Design the seal under the cover of a printer's filter box. It must keep nitrogen in the box, and keep dusty gas from slipping past the filters under the cover.

Positions are from one outer corner of the box, first along the gas flow, then across.

- Rim: 324 × 220 mm, the edge of 1.5 mm sheet.
- Two filter cassettes stand end to end, level with the rim. They cover 84 to 194 mm along and 3.5 to 216.5 mm across.
- The cover's inner face is 326 × 228 mm, centred on the box. It stops 2 mm from the rim, on four 10 mm posts at 76.5 and 199 mm along, 40 and 180 mm across. Nothing may lie between posts and cover.
- Four M4 thumb screws close it by hand.
- Pressure differences stay under 5 mbar, and the gas is at about 55 °C.
- The seal must survive repeated filter changes and come away with the cover.
- 1,500 a year are needed.

There are two leaks to stop, one out of the box and one past the filters, and a single die-cut piece of silicone sponge stops both.

**Frame:** 325 × 226 mm outside. The rim is only a 1.5 mm edge, so the band reaches past it on both sides: 6.5 mm inside, and 0.5 to 3 mm outside.

**Pad:** a field 106 mm wide crosses the frame and lies on both cassettes, over the joint between them. Without it, gas would run through the 2 mm gap under the cover. It ends 2 mm short of the downstream posts and 4.5 mm from the upstream ones, so the cover still lands on metal.

**Thickness:** 3 mm in a 2 mm gap, a squeeze of one third. The soft grade needs 12 kPa for that, far above the gas's 0.5 kPa. Over pad and rim it comes to at most 0.012 × 24,200 mm² = 290 N, or 73 N a thumb screw.

It is bonded to the cover, so it comes off with it.

The part in FreeCAD (millimetres):

```python
"""Filter gasket, at its free thickness.

The box's corner lies at y = 196, z = 110; y runs along the gas flow, z across.
The face at x = 0 is bonded to the cover, and the box lies toward -x.
"""

import FreeCAD as App
import Part
from FreeCAD import Vector

GASKET_T = 3
FILTER_Y = (196, 520)
FILTER_Z = (110, 330)
HEPA_Y, CARBON_Y = (280, 350), (350, 390)
ALL = (-1200, 1200)  # right through


def grown(span, by):
    return span[0] - by, span[1] + by


def block(x, y, z):
    return Part.makeBox(x[1] - x[0], y[1] - y[0], z[1] - z[0], Vector(x[0], y[0], z[0]))


def oblong(x, y, z, radius):
    """A block with its four edges along x rounded."""
    solid = block(x, y, z)
    return solid.makeFillet(radius, [e for e in solid.Edges if abs(e.Curve.Direction.x) > 0.9])


gasket = oblong((-GASKET_T, 0), grown(FILTER_Y, 0.5), grown(FILTER_Z, 3), 2)
gasket = gasket.cut(oblong(ALL, grown(FILTER_Y, -8), grown(FILTER_Z, -8), 2))
gasket = gasket.fuse(block((-GASKET_T, 0), (HEPA_Y[0] + 2, CARBON_Y[1] - 2), FILTER_Z))

result = gasket.removeSplitter()
Part.show(result)
```
